- Carries the solar cells of a small power module on four corner posts.
- Two cell boards, 141 x 297 mm, are bonded to its upper face, centred at x ±70.6 from the plate's centre. They need a flat, continuous bed.
- Beyond the boards' -y ends, four leads are anchored in epoxy beads 3.7 mm wide.
- The posts' flanges lie against the underside, flush with x = ±143. Their 2.5 mm holes are at (±134.5, ±146.05) and (±124, ±133.35), underneath the boards.
- Temperature up to 150 °C, in vacuum.
- A hand may press 100 N down over any post.
- Mass below 450 g. Room in plan: 320 x 340 mm.
- Quantity: one a year.

Sheet of 6061-T6, 1.59 mm thick, gives the boards a flat bed that evens out their temperature. At 286 x 304.8 mm it weighs about 374 g; 2 mm sheet would come to 471 g and miss the limit.

The length leaves (304.8 - 297) / 2 = 3.9 mm bare at each end, just enough for the 3.7 mm epoxy beads. The width brings the long edges flush with the posts.

The post joints lie under the cell boards, so nothing may stand above the surface. The eight holes are countersunk at 90° to 4.4 mm for flush rivets. The sink is 0.95 mm deep and leaves 0.64 mm of straight hole for the shank. There are no other openings.

The outline and holes are machined on one vacuum table.

The model, in build123d:

```python
"""Top plate."""

from build123d import *

ON = (Align.CENTER, Align.CENTER, Align.MIN)
CORNERS = [(1, -1), (1, 1), (-1, 1), (-1, -1)]
RIVET_HOLE = 2.5
RIVET_HEAD = 4.4
RIVET_ANGLE = 90
PLATE_W, PLATE_L, PLATE_T = 286, 304.8, 1.59
BLOCK_H = 19
THERMAL_T = 2.4
ELBOW_W = 25.4
POST_H = 26.6
RIVET_SPREAD = 6.35
FLANGE_RIVETS = (8.5, 19)  # in from the long edge, under the cell boards
ANTENNA_H = 83
Z_BASE = ANTENNA_H
Z_DECK = Z_BASE + PLATE_T
Z_BLOCK = Z_DECK + BLOCK_H
Z_ELBOW = Z_BLOCK + THERMAL_T
Z_TOP = Z_ELBOW + POST_H
Z_ARRAY = Z_TOP + PLATE_T


def in_plan(places):
    return [(place.position.X, place.position.Y) for place in places]


def corner_at(sx, sy, z):
    """The middle of a corner's elbows on the long edge, with x pointing inward."""
    return Pos(sx * PLATE_W / 2, sy * (PLATE_L - ELBOW_W) / 2, z) * Rot(0, 0, 90 + 90 * sx)


def flange_rivets(hand):
    return [(FLANGE_RIVETS[0], -hand * RIVET_SPREAD), (FLANGE_RIVETS[1], hand * RIVET_SPREAD)]


TOP_RIVETS = [corner_at(sx, sy, Z_ARRAY) * Pos(*at) for sx, sy in CORNERS for at in flange_rivets(sx * sy)]

with BuildPart() as plate:
    Box(PLATE_W, PLATE_L, PLATE_T, align=ON)
    with Locations(Plane.XY.offset(PLATE_T)), Locations(*in_plan(TOP_RIVETS)):
        CounterSinkHole(RIVET_HOLE / 2, RIVET_HEAD / 2, counter_sink_angle=RIVET_ANGLE)

result = plate.part
```
